The back of a benchtop centrifuge needs a cover that holds the mains sockets and closes the lower half of the hinge housing, where spilt liquid can run down. With x measured rearward from the rotor axis and z up from the bench, snap-in units for a 2 mm panel sit at z = 24.5: an inlet (27.2 x 20 opening) at y = 0, a switch (13 x 19.2) at y = 27 and a fuse holder (12.6 across, 11.8 over flats) at y = -27; a 6 mm hinge pin crosses at x = 97.5, z = 55, and round its middle a damper, 12 across and 10 long, hangs a 2 mm wing down to z = 45 that must be held against 0.15 N m. The housing's opening is 86.8 mm wide at bench level and narrows upward by 3° a side, its upper hinge half ends at z = 55.2 and x = 106, M3 threads for fixing face down at z = 39, x = 91.5, y = ±23, and 20,000 covers are made yearly.

Sockets, drip tray and hinge cover in one piece call for injection moulding, and mains parts for a flame-retardant plastic: PC-ABS V0. The upright panel is about 2 mm thick at x = 83, as the snap-in units need. A slide forms its three openings.

Above the panel the floor runs back at z = 37 to 39 and curls up into a scoop, 86 mm wide, that ends 0.4 mm under the housing's half. Liquid from the hinge collects here. A lip 3 mm high along the front keeps it off the mains terminals below, and two 3.6 mm holes drain it to the outside.

Two forked ribs stand in the tray, with a slot just over 2 mm wide for the damper's wing. About 8 mm below the pin, 0.15 N m becomes some 19 N, shared by both ribs.

Below z = 24.5 the panel widens to 92 mm. These ears lie behind the housing's wall, so two M3 screws through the floor are enough.

The model, in CadQuery:

```python
"""Rear cover."""

from math import radians, tan
import cadquery as cq

CROWN = [(9.5, -131, 121, 113), (45, -129, 113, 111.5), (74, -104, 123, 106.5), (114, -85, 99, 87.5), (126, -36, 44, 38), (126, 4, 4, 0)]
WALL = 2.5
DRAFT = 1
SHUT_OFF = 3
RIM_Z = CROWN[0][0]
REAR_X = 86
HINGE_X = 97.5
HINGE_Z = 55
PIN_D = 6
DAMPER_D = 12
DAMPER_W = 10
WING_T = 2
WING_R = 10
BULGE_W, BULGE_TIP, SPLIT_GAP = 86, 106, 0.4
LUG_Y = 23
COVER_X, COVER_T, COVER_FLOOR, COVER_W, COVER_LIP, SOCKET_Z = 83, 2, 37, 92, 3, 24.5
COVER_BACK = [(COVER_X - COVER_T + 0.15, COVER_FLOOR + COVER_T), (COVER_X - COVER_T - 0.15, RIM_Z)]
COVER_SCREWS, DRAINS, TRAY_Y = [(91.5, s * LUG_Y) for s in (1, -1)], [(92, s * 37) for s in (1, -1)], 40.3
INLET_HOLE, SWITCH_HOLE, FUSE_HOLE, FUSE_FLATS, SWITCH_Y, FUSE_Y = (27.2, 20), (13, 19.2), 12.6, 11.8, 27, -27
SLOPE = tan(radians(DRAFT))
BULGE_FOOT_W = BULGE_W + 2 * HINGE_Z * tan(radians(SHUT_OFF))
SOCKETS_W = BULGE_FOOT_W - 2 * WALL - 0.6


def web(profile, y, width, widest, draft=DRAFT):
    """An upright wall with this side view, drafted up and down from the height where it is widest."""
    section = [(y + s * (width / 2 - tan(radians(draft)) * abs(h)), widest + s * h) for s in (1, -1) for h in (-70, 0, 70)]
    drafted = cq.Workplane("YZ").polyline(section).close().extrude(150, both=True)
    return cq.Workplane("XZ", origin=(0, y, 0)).polyline(profile).close().extrude(width, both=True).intersect(drafted)


def pin_room(d, length):
    return cq.Workplane("XZ", origin=(HINGE_X, 0, HINGE_Z)).circle(d / 2).extrude(length / 2, both=True)


top, floor = HINGE_Z - SPLIT_GAP / 2, COVER_FLOOR + COVER_T
outside = [(COVER_X, COVER_FLOOR - 0.1), (HINGE_X, COVER_FLOOR + 0.1), (BULGE_TIP - 1.4, 50.5), (BULGE_TIP, top), (COVER_X, top)]
inside = [(70, floor), (HINGE_X - 1.2, floor), (BULGE_TIP - 3.3, 51.3), (BULGE_TIP - COVER_T, top), (70, top)]

lip = [(COVER_X, floor), (COVER_X - 0.1, floor + COVER_LIP), (COVER_X - COVER_T + 0.25, floor + COVER_LIP)]  # keeps spills off the mains terminals
cover = (
    cq.Workplane("XZ")
    .polyline([(COVER_X, RIM_Z), *outside[:2], inside[1], *lip, *COVER_BACK])
    .close()
    .extrude(COVER_W / 2, both=True)
)
tray_end = [(COVER_X - 1, floor), (REAR_X + 2.5, floor), (REAR_X + 2, floor + COVER_LIP), (COVER_X - 1, floor + COVER_LIP)]
for s in (1, -1):
    cover = cover.union(web(tray_end, s * TRAY_Y, COVER_T, floor))

# fills the housing's rear opening; the ears lie behind its wall
foot, head = SOCKETS_W / 2, SOCKETS_W / 2 - HINGE_Z * tan(radians(SHUT_OFF))
opening = (
    cq.Workplane("YZ")
    .polyline([(-foot, 0), (foot, 0), (head, HINGE_Z), (-head, HINGE_Z)])
    .close()
    .extrude(BULGE_TIP)
    .union(cq.Workplane("YZ").center(0, SOCKET_Z / 2).rect(COVER_W, SOCKET_Z).extrude(BULGE_TIP))
)
cover = cover.intersect(opening)

scoop = web(outside, 0, BULGE_W, top).cut(web(inside, 0, BULGE_W - 2 * COVER_T, top))
front = [(REAR_X + 0.5 + SPLIT_GAP + SLOPE * (z - COVER_FLOOR), z) for z in (0, HINGE_Z + 5)]
behind = (
    cq.Workplane("XZ")
    .polyline([*front, (BULGE_TIP + 5, HINGE_Z + 5), (BULGE_TIP + 5, 0)])
    .close()
    .extrude(BULGE_W, both=True)
)
cover = cover.union(scoop.intersect(behind))

crest, root, slot = HINGE_Z - DAMPER_D / 2 - 0.3, HINGE_Z - WING_R - 0.3, WING_T / 2 + 0.05  # two forked ribs hold the damper's wing
fork = [(-6, floor), (-0.7, floor), (4.4, crest), (slot + 0.1, crest), (slot, root), (-slot, root), (-slot - 0.1, crest), (-4.4, crest)]
for s in (1, -1):
    cover = cover.union(web([(HINGE_X + x, z) for x, z in fork], s * (DAMPER_W / 2 - 2), 1.4, floor))

fuse = (
    cq.Workplane("YZ", origin=(COVER_X, FUSE_Y, SOCKET_Z))
    .circle(FUSE_HOLE / 2)
    .extrude(-4)
    .intersect(cq.Workplane("YZ", origin=(COVER_X, FUSE_Y, SOCKET_Z)).rect(FUSE_FLATS, FUSE_HOLE + 1).extrude(-4))
)
inlet = cq.Workplane("YZ", origin=(COVER_X, 0, SOCKET_Z)).rect(*INLET_HOLE).extrude(-4).edges("|X").fillet(1)
switch = cq.Workplane("YZ", origin=(COVER_X, SWITCH_Y, SOCKET_Z)).rect(*SWITCH_HOLE).extrude(-4).edges("|X").fillet(0.5)
cover = cover.cut(fuse).cut(inlet).cut(switch)

holes = (
    cq.Workplane("XY", origin=(0, 0, COVER_FLOOR))
    .pushPoints(COVER_SCREWS + DRAINS)
    .circle(1.8)
    .extrude(1.5 * COVER_T, both=True)
)
cover = cover.cut(holes).cut(pin_room(PIN_D + 0.6, 100))

result = cover
```
